A floor-cleaning robot has a round shell whose screw posts are partly cored from above. That leaves open holes, up to 4.6 mm wide, in its top at (±118.5, 48) and (±90, −11) mm from the robot's centre, with x to the right and y forward. The top panel hides them and gives the owner a plain surface to wipe. The shell's top is flat out to a radius of 160 mm; a recess 3 mm deep will follow the panel's outline, so that the two lie flush. The panel is glued to the recess's floor, which has a dimple 8 mm wide and 0.7 mm deep at (0, 69) for the vestige of a gate. A round start button of 24 mm comes up through the panel at (0, 45). The wheels' axle lies at y = 0 with a water tank behind it, so weight behind the axle tends to lift the robot's nose. Hands press and wipe the panel with household cleaners. We need 50,000 a year.

The panel has to cover four holes, the farthest 128 mm from the centre, without loading the tail. A disc of 152 mm radius covers them and leaves an 8 mm border of shell.

I cut it off straight at y = −45, which is 34 mm behind the rear holes. A full disc would add 82 g, centred about 90 mm behind the axle. The two rear corners get a radius of 12 mm.

It is 3 mm thick to fill the recess, and moulded in polycarbonate, which is tough under a pressing hand. But household cleaners with ammonia or strong alkali attack polycarbonate and can craze it. Before the panel is made, its material must change to a PC/PBT blend, which is tough too, resists these cleaners better and weighs about the same. The button's hole is 24.4 mm, which leaves 0.2 mm all round. A 0.4 mm chamfer breaks the upper edges. The underside is plain for the glue, and the gate sits there unseen at (0, 69), over the shell's dimple. Its vestige must stay below 0.7 mm, or it would hold the panel off its seat.

CAD program (OpenSCAD, mm):

```openscad
// Top panel.

$fn = 360;

PLAY = 0.2;
PANEL_R = 152;  // top panel, cut off straight behind
PANEL_Y = -45;
PANEL_T = 3;
BUTTON_Y = 45;
BUTTON_D = 24;
CORNER_R = 12;
CHAMFER = 0.4;
eps = 0.001;

module top_panel_outline(inset = 0) {
    offset(r = CORNER_R - inset)
        intersection() {
            circle(r = PANEL_R - CORNER_R);
            translate([-PANEL_R, PANEL_Y + CORNER_R])
                square(2 * PANEL_R);
        }
}

module panel() {
    hull() {
        linear_extrude(PANEL_T - CHAMFER)
            top_panel_outline();
        translate([0, 0, PANEL_T - eps])
            linear_extrude(eps)
                top_panel_outline(CHAMFER);
    }
}

module button_hole() {
    r = BUTTON_D / 2 + PLAY;
    translate([0, 0, -1])
        cylinder(r = r, h = PANEL_T + 2);
    // chamfer at the top
    translate([0, 0, PANEL_T - CHAMFER])
        cylinder(r1 = r, r2 = r + CHAMFER + eps, h = CHAMFER + eps);
}

difference() {
    panel();
    translate([0, BUTTON_Y, 0])
        button_hole();
}
```
